Eight contact springs in an RJ45 socket need their front ends guided and held down. Design the piece that does it, in the floor under the plug. Datum: middle of the front face, y rearward, z up, mm.

The springs lie at a pitch of 1.02, centred, each 0.45 wide and 0.3 thick. Their tips end at y 2.2 and push upward; their top faces must be held at z -3.45. A plug bends them down, at most until their undersides reach z -2.35 around y 7 to 10, and they must not go much further.

The port's floor is at z -2.7; stay below it. The body lets you in from behind, 12 wide, between z -6.85 and two ledges at z -3.85 beyond |x| 5.1, up to a wall at y 1.5, where this room is 0.09 tighter on every side. At the rear a board at y 15.1 pushes you forward with 80 N, and a bar 11.6 wide, y 14 to 15.1, stands on you at z -4.6.

V-0, indoors, 1,000,000 a year.

Slots for 0.45 springs at a pitch of 1.02 leave very thin teeth, and that settles the material: PA6 V-0, injection moulded, because nylon flows into them. The slots are 0.6 wide, drafted to 0.54 under the front bar, and the thinnest teeth are 0.42. The slots are open along the tool's pull, so the core reaches up under the front bar.

That bar covers y 1.5 to 2.7, so it holds the tips by 0.5. Its underside at z -3.45 sets the springs' free height. The comb's top is at z -2.8, 0.1 below the port's floor, and its rear edge is rounded.

Two rails, 1 wide, slide under the body's ledges and carry the board's push to the front wall. Their ends are 2.15 high under the bar's step, so 40 N on each gives 19 MPa. A hump, 2 deep, joins the rails and braces them. Its top at z -2.9 stops the springs 0.55 past the deepest plug.

The model, in FreeCAD:

```python
"""Contact bracket."""

import math

import FreeCAD as App
import Part
from FreeCAD import Vector

DRAFT = 0.5
PLAY = 0.1
FLOOR_Z = -2.7
PITCH = 1.02
ROOM_X = 6
COMB_W, COMB_Y, COMB_BACK, COMB_SLOT, COMB_BAR, HUMP_Y, HUMP_Z = 9.8, 1.5, 4.7, 0.6, 1.2, (6.9, 10), -2.9
BRACKET_BOTTOM = -6.75
RAIL_W = 1
RAIL_Z = -3.95
HUMP_T = 2
SUPPORT_T = 1.1
SUPPORT_Z = 4.6
SPRING_T = 0.3
SPRING_TIP = (2.2, -3.6)
LIP_Z = SPRING_TIP[1] + SPRING_T / 2
BOARD_Y = 15.1
SUPPORT_Y = BOARD_Y - SUPPORT_T
PIN_X = {pin: (4.5 - pin) * PITCH for pin in range(1, 9)}


def block(width, y, z, draft=0, x=0):
    """Box of the given width, centred on x, between the limits y and z, drafted so that it narrows upwards."""
    inset = (z[1] - z[0]) * math.tan(math.radians(draft))
    x0, x1 = x - width / 2, x + width / 2
    # A wedge narrows along its Y axis, which is turned up to Z
    wedge = Part.makeWedge(
        x0, z[0], -y[1], -y[1] + inset, x0 + inset,
        x1, z[1], -y[0], -y[0] - inset, x1 - inset,
    )
    return wedge.rotated(Vector(0, 0, 0), Vector(1, 0, 0), 90)


def edges_at(shape, y, z):
    """The shape's edges along X at the given y and z."""
    return [
        edge for edge in shape.Edges
        if all(abs(v.Y - y) < 1e-5 and abs(v.Z - z) < 1e-5 for v in edge.Vertexes)
    ]


def comb_slots():
    """The comb's slots, which run on under its front bar."""
    return [
        block(COMB_SLOT, (SPRING_TIP[0] - PLAY, COMB_BACK + 1), (BRACKET_BOTTOM, LIP_Z), DRAFT, x)
        for x in PIN_X.values()
    ]


top, rail = FLOOR_Z - PLAY, ROOM_X - 2 * PLAY

# Frame with two guide rails, on whose ends the support bar stands and the board bears
frame = (
    block(2 * rail, (COMB_Y, BOARD_Y), (BRACKET_BOTTOM, RAIL_Z))
    .cut(block(2 * (rail - RAIL_W), (COMB_BACK, BOARD_Y + 1), (BRACKET_BOTTOM, RAIL_Z), DRAFT))
    .cut(block(2 * rail, (SUPPORT_Y - 2 * PLAY, BOARD_Y), (-SUPPORT_Z, RAIL_Z)))
)

# Comb with rounded teeth. It guides the springs' tips, which rest under its front bar, through their whole travel
comb = block(COMB_W, (COMB_Y, COMB_BACK), (RAIL_Z, top))
comb = comb.makeFillet(0.6, edges_at(comb, COMB_BACK, top))
bracket = frame.fuse(comb).removeSplitter()
for slot in comb_slots():
    bracket = bracket.cut(slot)
for x in PIN_X.values():
    bracket = bracket.cut(block(COMB_SLOT, (COMB_Y + COMB_BAR, COMB_BACK), (LIP_Z, top), x=x))

# Rounded hump under the arches, which stops them just past the deepest plug and braces the rails
hump = block(COMB_W, HUMP_Y, (HUMP_Z - HUMP_T, HUMP_Z))
hump = hump.makeFillet(1, edges_at(hump, HUMP_Y[0], HUMP_Z))

result = bracket.fuse(hump).removeSplitter()
Part.show(result)
```
